Design the piece that joins a round underwater camera to its tilting pivot on a lander's deck.

The datum is the middle of the pivot axis. "Along" means along the camera, positive toward its rear.
- Two upright cheeks stand 145 mm apart. An M8 bolt through each, with a 1 mm bronze washer inside, clamps this part and holds the angle by friction.
- The camera's axis is square to the pivot axis and passes 35 mm from it.
- A rubber liner round the camera is Ø107.4 when squeezed, and reaches from 29 mm before to 35 mm behind the pivot.
- A steel band, 9 mm wide, centred 9 mm before the pivot, goes round camera and part together.
- The floor between the cheeks is 44 mm below the pivot; the part swings through 90° above it.
- Load: 4 kg, doubled in a lift, so 8 N m about the pivot.
- Sea water. Quantity: four a year.

The band needs a flat back to pull the camera against, and the cheeks need two parallel ears. One folded U of 3 mm 316 sheet gives both, laser-cut with its holes and slots and bent twice.

It is 143 mm wide outside, which leaves 1 mm a side for the washers. The inside of the back lies against the liner, so its outside is 53.7 + 3 = 56.7 mm from the camera's axis. The pivot holes, 8.5 mm, are then 21.7 mm from the back's outside.

The U is 38 mm long, shorter than the liner, so no steel edge reaches the camera's finish. The pivot sits 4 mm off its middle.

Two slots, 4 x 11 mm, let the band through the back. Their inner edges are 36 mm from the centre line.

The ears are 59 mm deep with 2 mm corners. In the swing, the back's lower corner reaches at most 32 mm below the pivot, well clear of the floor at 44.

The part in CadQuery (millimetres):

```python
"""Cradle. The origin is the middle of the back's outside; y points toward the camera, z along it to its rear.
The pivot axis lies at y = 21.7, z = 4. pivot_along, cradle_z and band_z are measured from the camera's front end."""

import cadquery as cq

sheet, bend_r = 3, 4  # stainless sheet and its inside bend radius
pivot_hole = 8.5
pivot_along = 242
pivot_behind = 35
camera_d = 104
liner_t = 2
liner_squeeze = 0.3
bracket_w, pivot_play = 151, 1  # a bronze washer fills the play on each side, 0.5 to 1.5 thick as the folds come out
cradle_w, cradle_depth, cradle_h, cradle_z = bracket_w - 2 * (sheet + pivot_play), 59, 38, 238
band_x = 36
band_z = 233
band_w = 9


def channel(width, depth, height):
    """A folded U of sheet: the web's outside on y = 0, the flanges toward +Y."""
    outer = (
        cq.Workplane("XY")
        .box(width, depth, height, centered=(True, False, True))
        .edges("|Z and <Y")
        .fillet(bend_r + sheet)
    )
    inner = (
        cq.Workplane("XY")
        .box(width - 2 * sheet, depth, height, centered=(True, False, True))
        .edges("|Z and <Y")
        .fillet(bend_r)
        .translate((0, sheet, 0))
    )
    return outer.cut(inner)


clamped_r = camera_d / 2 + liner_t - liner_squeeze
cradle_back = clamped_r + sheet

cradle = channel(cradle_w, cradle_depth, cradle_h).edges("|X and >Y").fillet(2)

band_slots = (  # the band passes these
    cq.Workplane("XZ")
    .pushPoints([(side * (band_x + 2), band_z - cradle_z) for side in (-1, 1)])
    .rect(4, band_w + 2)
    .extrude(-sheet)
)
pivot = (
    cq.Workplane("YZ")
    .center(cradle_back - pivot_behind, pivot_along - cradle_z)
    .circle(pivot_hole / 2)
    .extrude(cradle_w / 2, both=True)
)

result = cradle.cut(band_slots).cut(pivot)
```
